- Purpose: where two covers of a robot arm meet at a turning joint there is a gap of 0.8 mm. This part keeps fingers, dust and sight out of it.
- Datum: the middle of that gap; positive toward the turning side.
- Covers: inside diameter 105.2 mm at two of the joints and 103.6 mm at the other two; edges at −0.4 and +0.4.
- Gear housing, on the fixed side: 85 mm diameter from −3.5 to +1, with an 86.5 mm shoulder at −3.5.
- On the turning side, frame lugs 104 mm across begin at +11.
- The turning cover moves at up to 150 degrees a second and must not rub.
- No screws can be reached here once the joint is built.
- 200 a year, indoors.

Nothing can be screwed here, so the ring holds itself: its 84.92 mm bore is pressed on the 85 mm housing, up against the shoulder. That shoulder also sets its position along the axis.

From the bore a 3 mm thick disc reaches out to 102 mm diameter. At its rim a lip 2 mm thick runs forward under the gap to +3. Anything that enters the gap meets this wall and has to turn aside. Fine dust can still drift round the lip, where 0.8 to 1.6 mm stays open: the ring is a baffle and not a seal, so what lies behind it must bear some dust. The lip ends 2.6 mm past the turning cover's edge and 8 mm before the lugs.

Between lip and covers at least 0.8 mm stays free all round, so a cover that sits slightly off centre still does not rub.

It is a plain turned part in 6061 and needs no tooling. Black paint makes the gap read as a clean dark line.

CAD program (build123d, mm):

```python
"""Large seam ring."""

import math
from typing import NamedTuple
from build123d import *

class Size(NamedTuple):
    name: str
    face: float  # from the seam to the frame's face, on either side
    d: float  # reducer, housing flange and torque flange
    pilot: float
    circle: float  # screw circle in the frames
    m: float
    screws: int
    seat_screw: float  # length of those through reducer and housing
    rim_screw: float  # length of those through the torque flange's rim
    hub_circle: float
    hub_m: float
    hub_count: int
    hub_screw: float
    flange: float  # thickness of the housing's flange
    web: float  # thickness of the torque flange
    slot: float  # radius of the slots between its spokes
    gear: float  # pitch diameter of the strain wave gear
    stator: float  # its outside diameter
    bore: float  # and its bore
    stack: float
    brake: float  # length of the brake
    mount_screw: float
    collar: float  # depth of the frame's collar
    hold_screw: float  # length of the two that keep reducer and housing together out of the frame
    longer: float = 0  # how far a long cup moves motor and output away from the seam

    @property
    def kin(self):  # the size whose bearing plate, brake and torque flange it has
        return LARGE if self.longer else self

    @property
    def gear_flange(self):  # where the seat screws bear
        return GEAR_FLANGE + self.longer

    @property
    def gear_back(self):  # where the cup meets the output
        return GEAR_BACK + self.longer

    @property
    def hold_seat(self):  # where the holding screws bear
        return self.hold_screw - self.face + 0.5

    @property
    def front(self):  # front of the housing
        return self.flange - self.face

    @property
    def output(self):  # output face of the reducer
        return self.face - self.web

    @property
    def stack_top(self):
        return self.front - 10

    @property
    def floor(self):  # inside of the housing's rear wall
        return self.stack_top - self.stack - 5

    @property
    def back(self):  # back of the housing
        return self.floor - REAR_WALL

    @property
    def mount(self):  # where the board mount stands on the brake
        return self.back - self.brake

    @property
    def board(self):  # underside of the drive board
        return self.mount - MOUNT_HEIGHT


LARGE = Size("Large", 21, 85, 70, 77, 4, 8, 30, 16, 34, 6, 8, 16, 4, 8, 28, 63, 60, 42, 20, 12, 20, 15, 20)
SMALL = Size("Small", 17, 70, 58, 64, 3, 6, 25, 12, 28, 4, 6, 12, 3, 6, 22, 43, 50, 31, 13, 8, 16, 12, 16)
GEAR_FLANGE = 1
GEAR_BACK = -0.5
REAR_WALL = 4
MOUNT_HEIGHT = 11
ROLL_SETBACK = 7  # axis 5 lies this far behind its seam
SEAM_RING_R, WRIST_RING_R, SEAM_RING_SEAT, SEAM_RING_LIP, SEAM_RING_PRESS, BAND_WIDTH = 51, 40.6, -3.5, 3, 0.08, 10
BARREL_R = 46


def chamfered(points):
    """An outline's points; a third number breaks that corner."""
    out = []
    for before, (*at, last), after in zip(points[-1:] + points[:-1], [(*p, 0)[:3] for p in points], points[1:] + points[:1]):
        out += [tuple(a + (b - a) * last / math.dist(at, to[:2]) for a, b in zip(at, to)) for to in ((before, after) if last else (after,))]
    return out


def half_section(points, plane=Plane.XY):
    """A sketch of (r, z) points, to be revolved about the plane's z."""
    return Face(Wire.make_polygon([plane.from_local_coords((r, 0, z)) for r, z in chamfered(list(points))]))


def turned(points, plane=Plane.XY, mode=Mode.ADD):
    return revolve(half_section(points, plane), Axis(plane.origin, plane.z_dir), mode=mode)


def revolved(*sections):
    """A piece that is only turned."""
    with BuildPart() as piece:
        for points in sections:
            turned(points)
    return piece.part


def seam_ring_section(s, r, lip):
    """It is pressed on the reducer, and its lip closes the gap between two shells from inside."""
    bore, top = (s.d - SEAM_RING_PRESS) / 2, SEAM_RING_SEAT + 3
    if lip < SEAM_RING_SEAT:
        return [(bore, top), (r, top, 0.3), (r, lip, 0.3), (r - 2.5, lip), (r - 2.5, SEAM_RING_SEAT), (bore, SEAM_RING_SEAT, 0.5)]
    return [(bore, SEAM_RING_SEAT, 0.5), (r, SEAM_RING_SEAT, 0.3), (r, lip, 0.3), (r - 2, lip), (r - 2, top), (bore, top)]


SEAM_RINGS = {"Large seam ring": (LARGE, SEAM_RING_R, SEAM_RING_LIP), "Forearm seam ring": (SMALL, SEAM_RING_R, ROLL_SETBACK + SEAM_RING_LIP),
              "Wrist band": (SMALL, BARREL_R, -BAND_WIDTH), "Hand seam ring": (SMALL, WRIST_RING_R, SEAM_RING_LIP)}
name = "Large seam ring"

result = revolved(seam_ring_section(*SEAM_RINGS[name]))
```
